When our robot thumb bends at its middle joint, its base joint should bend too. A pair of coupling rods, one on each side, does this; at two per hand we need 800 a year.

Each rod joins two parallel 2 mm pins, 53.6 mm apart. Start from the pin at the base. Sideways there is 1.65 mm of room, between the base lug's face and the next segment's ear. A fixed screw boss stands in the way: its corner reaches about 0.5 mm past the straight line between the pins, toward the palm. That corner is 12 mm along from the base pin with the thumb straight, and 8.3 mm along when it is fully bent. The boss carries on about 5 mm further toward the other pin, and its far end reaches 0.8 mm past the line with the thumb straight.

With the drive at its peak a rod carries 120 N, in either direction. The palm side is free for 5.5 mm from the line between the pins, up to the inside of the thumb's cover. Only beside the other pin is there less: the middle joint's steel sleeve, 6 mm across, comes to 2.1 mm from the line when the thumb is fully bent.

A straight rod would run into the boss, so this one bows round it toward the palm. At 13 mm from the base pin its inner edge stands 1.9 mm beyond the line between the pins, and with the thumb straight it clears the boss's corner by 1.3 mm and its far end by 0.76 mm. Fully bent, 0.4 mm is left at the corner, unloaded. A pull of 120 N straightens the bow there by about 0.06 mm, and a laser-cut edge can be 0.1 mm out, so a little over 0.2 mm remains, which the first pair must prove. A bow 0.5 mm shallower would leave only 0.04 mm at the corner, unloaded, and would rub on the boss. The deeper bow's palm edge, 4.9 mm from the line, stays at least 0.6 mm inside the cover. It also comes nearer to the middle joint's sleeve: fully bent, 0.16 mm is left there instead of 0.20 mm. That is still more than the laser's 0.1 mm, but the first pair must prove it too.

The bow costs bending. There the rod is 3 mm wide, with its middle 3.4 mm off the line of force: 120 N × 3.4 mm on 2.25 mm³ is 181 MPa, plus 27 MPa of direct stress, 208 MPa in all. That rules out a soft metal, and 42CrMo4 carries it well.

The plate is 1.5 mm thick, which leaves 0.15 mm in the sideways room. Under compression, a strip 3 mm wide and this long would buckle at about 600 N, five times the load.

The outline is laser-cut flat, so the bow adds no forming step. The eyes have a 1.7 mm radius and are reamed to 2.03 mm. Both sides of the thumb use the same rod, which is blackened.

The part in build123d (millimetres):

```python
"""Thumb base rod."""

import math
from typing import NamedTuple
from build123d import *

class Bore(NamedTuple):
    """A hole from `at` along `way`. kind: drill, flat (flat bottom), ream, tap or chamfer. sink: countersink diameter."""
    at: tuple
    way: tuple
    d: float
    depth: float
    kind: str = "drill"
    sink: float = 0
    through: bool = True


EAST = (1, 0, 0)
BACK = (0, 1, 0)
UP = (0, 0, 1)
DOWN = (0, 0, -1)
THREAD_PITCH = {1.6: 0.35, 2: 0.4, 3: 0.5, 5: 0.5, 8: 0.5}  # M5 and M8 are fine threads
PIN_RUN = 2.03
EYE_R = 1.7
DOME_PIN = (2.5, -55)
BASE_CRANK = (5.4, -1.5)
BASE_ROD_T = 1.5


def facing(at, way):
    return Location(Plane(at, z_dir=way))


CUT = Mode.SUBTRACT


def closed(arcs):
    """A face from (start, middle, end) arcs joined by straights; a sharp corner has all three alike."""
    edges = []
    for (a, m, b), (following, _, _) in zip(arcs, arcs[1:] + arcs[:1]):
        if (b - a).length > 1e-4:
            edges.append(Edge.make_three_point_arc(a, m, b))
        if (following - b).length > 1e-4:
            edges.append(Edge.make_line(b, following))
    face = Face(Wire(edges))
    return face if face.normal_at().Z > 0 else -face


def outline(*corners):
    """A polygon of (u, v) or (u, v, corner radius)."""
    points, arcs = [Vector(*c[:2]) for c in corners], []
    for k, (p, c) in enumerate(zip(points, corners)):
        r = c[2] if len(c) > 2 else 0
        a, b = (points[k - 1] - p).normalized(), (points[(k + 1) % len(points)] - p).normalized()
        half = math.radians(a.get_angle(b)) / 2
        arcs.append((p + a * (r / math.tan(half)), p + (a + b).normalized() * (r / math.sin(half) - r), p + b * (r / math.tan(half))) if r else (p, p, p))
    return closed(arcs)


def belt(*circles):
    """What a belt encloses that runs anticlockwise round (u, v, radius); a negative radius is a hollow, none a corner."""
    circles = [(Vector(*c[:2]), c[2] if len(c) > 2 else 0) for c in circles]
    leave = [math.atan2((q - p).Y, (q - p).X) - math.acos((r - s) / (q - p).length) for (p, r), (q, s) in zip(circles, circles[1:] + circles[:1])]
    arcs = []
    for k, (p, r) in enumerate(circles):
        turn = (leave[k] - leave[k - 1]) % math.copysign(2 * math.pi, r)
        arcs.append(tuple(p + Vector(math.cos(a), math.sin(a)) * r for a in (leave[k - 1], leave[k - 1] + turn / 2, leave[k])))
    return closed(arcs)


def along(axis, sketch, a, b, mode=Mode.ADD):
    """Extrudes from a to b. The sketch lies in (y, z) for X, (x, z) for Y and (x, y) for Z."""
    plane, way = {"X": (Plane.YZ, EAST), "Y": (Plane.XZ, BACK), "Z": (Plane.XY, UP)}[axis]
    faces = [Pos(Vector(way) * a) * Location(plane) * f for s in (sketch if isinstance(sketch, list) else [sketch]) for f in s.faces()]
    return extrude(faces, amount=b - a, dir=way, mode=mode)


def turned(profile, at=Location(), mode=Mode.ADD):
    """Revolves (radius, z) corners about the z of `at`."""
    return revolve(at * Location(Plane.XZ) * outline(*profile), Axis.Z.located(at), mode=mode)


def drill_out(bores):
    for b in bores:
        r, end = b.d / 2, b.depth
        mouth = [(0, -0.7), (b.sink / 2 + 0.7, -0.7), (r, b.sink / 2 - r)] if b.sink else [(0, 0), (r, 0)]
        foot = [(r, end)]
        if b.kind == "tap" and not b.through:
            r, end = r - THREAD_PITCH[b.d] / 2, end + 2 * THREAD_PITCH[b.d]
            foot += [(r, b.depth), (r, end)]
        turned([*mouth, *foot, (0, end + (0 if b.through or b.kind == "flat" else 0.36 * r))], facing(b.at, b.way), CUT)


class Rod(NamedTuple):
    length: float
    thick: float
    under: tuple = ()  # what the outline runs round between the eyes
    over: tuple = ()
    first_eye: float = EYE_R

    def sketch(self):
        return belt((0, 0, self.first_eye), *self.under, (self.length, 0, EYE_R), *self.over)

    def holes(self):
        return [Bore((x, 0, self.thick), DOWN, PIN_RUN, self.thick, "ream") for x in (0, self.length)]


THUMB_BASE_ROD = Rod(math.dist(DOME_PIN, BASE_CRANK), BASE_ROD_T, ((13, -8.1, -10),), ((13, -5.1, 10),))  # bowed round the screw boss
rod = THUMB_BASE_ROD

with BuildPart() as piece:
    along("Z", rod.sketch(), 0, rod.thick)
    drill_out(rod.holes())

result = piece.part
```
